A rover tensions its drive chains by moving the axles. Behind each flanged axle bearing, on the far side of a slotted steel sheet, something must take the bearing's screws and be pulled along with it.

Datum: the axle's centre, on the face against the sheet.

- Bearing: spigot 80 mm, which reaches through the sheet; four M10 screws on a 100 mm circle, at 45°, which reach 10.1 mm past the sheet at one bearing of each axle and 12.8 mm at the other.
- Pull: along the slot, by an M6 screw that comes from a rib 88 to 100 mm away and lies 6.35 mm behind the datum face. Up to 6.7 kN.
- Room: two of these face each other in a case 77.3 mm wide, with a 46 mm long sprocket hub between them.
- Inside the hull, with chain oil and some damp.
- 320 a year.

One plate can be nut, guide and pull bar at once. I cut it from 12.7 mm S235 by laser, then drill and tap it in a jig and zinc plate it.

Thickness is a compromise. Two plates take 25.4 mm of the 77.3, which leaves 51.9 for the 46 mm hub. That still gives the M10 screws 10 to 12.7 mm of thread.

The body is 100 mm square with 15 mm corners. Its 80.2 mm bore fits round the spigot.

A tail, 32 mm wide, reaches 76 mm from the centre toward the rib and so stays 12 mm clear of it at the nearest. The M6 thread runs in from its end and opens into a 13 mm eye, so the tap runs out and the screw's tip has space. The thread is 76 - 62.5 = 13.5 mm long, over two diameters. A class 10.9 screw takes about 16 kN, against 6.7.

The model, in CadQuery:

```python
"""Bearing slide. The origin is the axle's centre at half the plate's thickness, 6.35 mm behind the brief's datum face; +X points to the rib."""

import cadquery as cq

FLANGE_PCD = 100
SLIDE_BORE = 80.2
SLIDE, SLIDE_T, SLIDE_TAIL, SLIDE_EYE = 100, 12.7, (76, 32), (13, 56)  # the nut plate behind each bearing; reach and width of its tail; the hole that the draw screw ends in, and its place
DRAW_D = 6

half, (reach, width), (eye_d, eye_at) = SLIDE / 2, SLIDE_TAIL, SLIDE_EYE

tail = cq.Workplane("XY").box(reach, width, SLIDE_T, centered=(False, True, True))
tail_corners = cq.selectors.BoxSelector(
    (half - 1, -width / 2 - 1, -1), (reach + 1, width / 2 + 1, 1)
)
plate = (
    cq.Workplane("XY")
    .box(SLIDE, SLIDE, SLIDE_T)
    .edges("|Z")
    .fillet(15)
    .union(tail)
    .edges("|Z")
    .edges(tail_corners)
    .fillet(5)
)

p = (
    plate.faces(">Z")
    .workplane(origin=(0, 0, 0))
    .hole(SLIDE_BORE)
    .pushPoints([(eye_at, 0)])
    .hole(eye_d)
    .polarArray(FLANGE_PCD / 2, 45, 360, 4)
    .hole(10)
)
draw_hole = (
    cq.Workplane("YZ", origin=(eye_at, 0, 0))
    .circle(DRAW_D / 2)
    .extrude(reach - eye_at)
)

result = p.cut(draw_hole)
```
